- Job: closes the middle of a two-wheel balancing board, between its centre and one wheel pod, round the shaft that joins the chassis halves.
- Datum: the shaft's axis, with x outward from the board's centre and z up.
- Shaft: 22 mm, along x. It is fitted before the chassis.
- At x = 0 an equal sleeve meets this one.
- At x = 58 the pod begins: 120 mm deep, z -32 to 25, corners of 13 mm.
- A chassis lug fills x 30 to 52, 36 mm deep, z -21 to 17. Its outside is left as sand-cast. From x = 40 the chassis floor widens, to 94 mm deep at x = 55, z 1 to 17.
- A bolt head of 10 mm lies under the lug at x = 42, z -19 to -25. It must be reachable from below.
- The sleeve must not turn on the shaft.
- Loads: knocks from shoes. Dry indoor floors.
- 100 a year.

The sleeve has to grow from a 22 mm shaft to a pod 120 mm deep and still clear the lug inside. I print it in PA12 powder, since a flared hollow body with outside grooves would need a split mould.

It runs from x = 0.25 to 57.5, which leaves 0.5 mm to the other sleeve and to the pod. The small end is 36 mm deep and the large end 119. The wall is 3.6 mm, measured across the shaft, but 3.3 on top at x = 30, where a rib cuts the bend short. Seven grooves, 2.2 wide and 2 deep, give the ribbed look and leave about 1.6 mm under them where the sleeve is hollow, measured the same way. The front and back flare by up to 47 degrees, so square to the surface the wall there is only 2.4 mm, with 1.1 mm under the outermost groove. That is the weakest place for a knock from a shoe; grooves 1.2 mm deep would leave 1.6 mm there.

The inner end is closed and bored 22.4 mm, so the sleeve slides onto the shaft and is then trapped by the chassis. A 10.6 mm hole below the lug lets a key reach the bolt. The bolt's head stops the sleeve from turning, so that it needs no screw of its own. The hole has a ring round it on the inside, 15 mm across and up to z -23, which gives the head 2 mm to bear on, 1.4 of it clear of the head's rounded edge. Into a plain hole the head would reach only 0.6 mm, all of it that edge, and a knock could push the sleeve past it until the chassis stops it some 4 degrees on. The ring ends 2 mm below the lug, so the chassis still slides in over it.

At x = 30 the sleeve leaves 1.4 mm above and below the lug. A section 1 mm smaller above and below would leave only 0.4 mm. A sand casting can be out by more than that, and the chassis would then jam in the sleeve.

The part in CadQuery (millimetres):

```python
"""Ribbed sleeve. Here z = 0 is the floor, 124 mm below the shaft's axis."""

import cadquery as cq

SLEEVE = [(0.25, 20, 101, 140, 17), (15, 23, 100.5, 141.5, 17), (30, 32, 98, 146, 14), (45, 46, 95.5, 147.5, 13), (57.5, 59.5, 92.5, 149, 13)]  # at x = 30 it clears the sand-cast lug by 1.4 mm
SLEEVE_RIBS, SLEEVE_GROOVE = 7, (2.2, 2)
NOSE_Z = 103
SHAFT_D = 22
SHAFT_Z = 124
LOCK_X = 42
KEY_RING = (15, 101)  # diameter and top of the ring that the lock bolt's head bears on


def oblong(width, height, r):
    return cq.Sketch().rect(width, height).vertices().fillet(r)


def tub(rows, wall=0.0):
    """A body along x through rounded rectangles: x, half depth, bottom, top, corner radius."""
    sections = [
        oblong(2 * (half - wall), z1 - z0 - 2 * wall, r - wall).moved(cq.Location(cq.Vector(0, (z0 + z1) / 2, x)))
        for x, half, z0, z1, r in rows
    ]
    return cq.Workplane("YZ").placeSketch(*sections).loft(ruled=True)


def row_at(rows, x):
    a, b = next((a, b) for a, b in zip(rows, rows[1:]) if x <= b[0] + 1e-6)
    return tuple(u + (v - u) * (x - a[0]) / (b[0] - a[0]) for u, v in zip(a, b))


(start, *_), (end, *_), (groove, depth) = SLEEVE[0], SLEEVE[-1], SLEEVE_GROOVE
pitch = (end - start) / SLEEVE_RIBS
part = cq.Workplane("XY")
for k in range(SLEEVE_RIBS):
    x = [start + k * pitch, start + k * pitch + groove, start + (k + 1) * pitch]
    part = part.union(tub([row_at(SLEEVE, v) for v in x[:2]], depth))
    part = part.union(tub([row_at(SLEEVE, v) for v in x[1:]]))

lock_axis = cq.Workplane("XY", origin=(LOCK_X, 0, 85))
ring = lock_axis.circle(KEY_RING[0] / 2).extrude(KEY_RING[1] - 85)
part = part.cut(tub([row_at(SLEEVE, 6), *SLEEVE[1:]], 3.6).cut(ring))  # the ring is left standing

shaft_hole = cq.Workplane("YZ", origin=(0, 0, SHAFT_Z)).circle((SHAFT_D + 0.4) / 2).extrude(10)
part = part.cut(shaft_hole)

lock_hole = cq.Workplane("XY", origin=(LOCK_X, 0, 85)).circle(10.6 / 2).extrude(NOSE_Z + 3 - 85)
part = part.cut(lock_hole)  # the lock bolt's head keys the sleeve

result = part
```
